Two of these contacts let a robotic mower feel rain: a drop that bridges them carries a tiny current. They stand 9 mm apart in a plastic pad on top of the machine.

Measure from the pad's surface. The hole through the pad is 2.1 mm across and 4 mm long. The cover's underside is 5 mm down. Below that, the lead's push-on sleeve needs 10 mm of 2 mm pin. The next obstacle is 28 mm down. The exposed end must stand clear of a rim 0.5 mm high round the pad, and leave at least 5 mm between the two contacts.

There is no load beyond pushing on the sleeve. The surface stays wet for days and carries a voltage, so it must not rust. We need 60,000 a year.

At 60,000 a year, a small headed pin is best made from wire: two blows form the head, and nothing is cut away. Stainless steel 304 stands up to standing water and heads well.

The shank is the 2 mm wire itself, 16 mm long. It is glued into the pad, passes the cover and leaves 11 mm for the lead's sleeve, and its end is tapered so that the sleeve starts easily.

The head is 3.4 mm across, so it can't fall through the hole and its underside sets the height. It stands 2 mm proud, 1.5 mm above the pad's rim, where a drop reaches it. A film of water held by the rim covers only its foot, but that is enough to bridge the two contacts, so the mower goes on feeling rain until the film has dried. Between two heads 9 - 3.4 = 5.6 mm stay open. The top edge is bevelled, as a hand wipes over it.

CAD program (build123d, mm):

```python
"""Rain electrode."""

from build123d import *

PIN_D = 2
PIN_L = 16


def outline(profile):
    """A polygon; a third number rounds that corner."""
    with BuildSketch() as shape:
        Polygon(*(corner[:2] for corner in profile), align=None)
        for x, y, radius in (corner for corner in profile if len(corner) > 2):
            fillet(shape.vertices().sort_by_distance((x, y, 0))[0], radius)
    return shape.sketch


def turned(*profile, angle=360):
    """A profile of (radius, z) revolved about z."""
    with BuildPart() as form:
        with BuildSketch(Plane.XZ):
            add(outline(profile))
        revolve(axis=Axis.Z, revolution_arc=angle)
    return form.part


def electrode_profile():
    return [(0, -PIN_L), (PIN_D / 2 - 0.3, -PIN_L), (PIN_D / 2, 0.5 - PIN_L), (PIN_D / 2, 0), (1.7, 0), (1.7, 1.6), (1.3, 2), (0, 2)]


with BuildPart() as pin:
    add(turned(*electrode_profile()))

result = pin.part
```
